This is the face that customers see on a coffee counter 2,400 mm long. Its worktop is 18 thick with the upper face at 1,030 above the floor, and has a rebate 18 wide and 12 deep along the underside of its front edge. End boards and a bottom board, all 18 thick, meet the face from behind; the finished face ends at 368 above the floor. Two shadow lines, 6 wide and 4 deep, cross the worktop from back to front at 985 either side of the middle. They must run on down the face without a break and lean inward to 535 at the bottom. A thin nameplate is taped on afterwards. The face takes knocks from bags and knees, and wet cloths. 100 a year.

A coffee bar's front should look like joinery, and at 2.4 m long it has to stay flat. Veneered plywood, 18 mm thick, does both. It is routed in one clamping per side and lacquered against wet cloths.

The board is 2,400 x 656 mm. Its top edge is left plain and enters the worktop's rebate, so it stops 6 below the upper face. The two ends and the bottom are rebated 18 wide and 12 deep for the boards behind. All round, only 6 mm of edge shows, and the glue gets two faces at every joint.

The shadow lines are aimed at 985 on the board's own top edge, not on the counter's, which is 6 mm higher. Aimed at the counter's, they would be only at 535 + 450 x 656 / 662 = 981 where the board ends, 4 mm beside the worktop's lines. Above the board, a worktop groove 4 deep leaves 6 - 4 = 2 mm of the front edge uncut, which would break the line. So the worktop's designer is asked to cut each groove right through over its last 4 mm at the front, 6 wide, before the worktop is lacquered. The lines then drop straight down that edge and lean inward from the board's top. On the slant they are 6 x 796 / 656 = 7.3 wide there, 0.6 more than the worktop's on either side. Where they cross the bottom rebate, 18 - 12 - 4 = 2 mm of wood is left. That spot is weak until the bottom board is glued in behind it, so the board must be carried with care.

The part in FreeCAD (millimetres):

```python
"""Front board. The origin is the middle of its inner face, 696 above the floor; Y is up, and Z points to the customer."""

import FreeCAD as App
import Part
from FreeCAD import Vector

WIDTH = 2400
SKIRT = 662
PLY = 18
REBATE = 12
GROOVE_TOP, GROOVE_BOTTOM, GROOVE_W, GROOVE_DEPTH = 985, 535, 6, 4


def block(x, y, z):
    """A box between the limits (from, to) on each axis."""
    return Part.makeBox(x[1] - x[0], y[1] - y[0], z[1] - z[0], Vector(x[0], y[0], z[0]))


SKIRT_H = SKIRT - PLY + REBATE


def rebates(width, height, sides):
    """Along the named edges of a board's inner face, which is z = 0."""
    x, y = width / 2, height / 2
    strips = {"W": ((-x, PLY - x), (-y, y)), "E": ((x - PLY, x), (-y, y)), "S": ((-x, x), (-y, PLY - y)), "N": ((-x, x), (y - PLY, y))}
    return [block(*strips[side], (0, REBATE)) for side in sides]


def groove(a, b):
    z = PLY - GROOVE_DEPTH
    a, b = Vector(a[0], a[1], z), Vector(b[0], b[1], z)
    along = (b - a).normalize()
    run = along * 12
    side = Vector(-along.y, along.x, 0) * (GROOVE_W / 2)
    start, end = a - run, b + run
    outline = Part.makePolygon([start - side, end - side, end + side, start + side, start - side])
    return Part.Face(outline).extrude(Vector(0, 0, GROOVE_DEPTH))


def make_front_board():
    board = block((-WIDTH / 2, WIDTH / 2), (-SKIRT_H / 2, SKIRT_H / 2), (0, PLY))
    cuts = rebates(WIDTH, SKIRT_H, "ESW")
    for s in (-1, 1):
        cuts.append(groove((s * GROOVE_BOTTOM, -SKIRT_H / 2), (s * GROOVE_TOP, SKIRT_H / 2)))  # they meet the worktop's lines at this board's top edge
    for tool in cuts:
        board = board.cut(tool)
    return board.removeSplitter()


result = make_front_board()
Part.show(result)
```
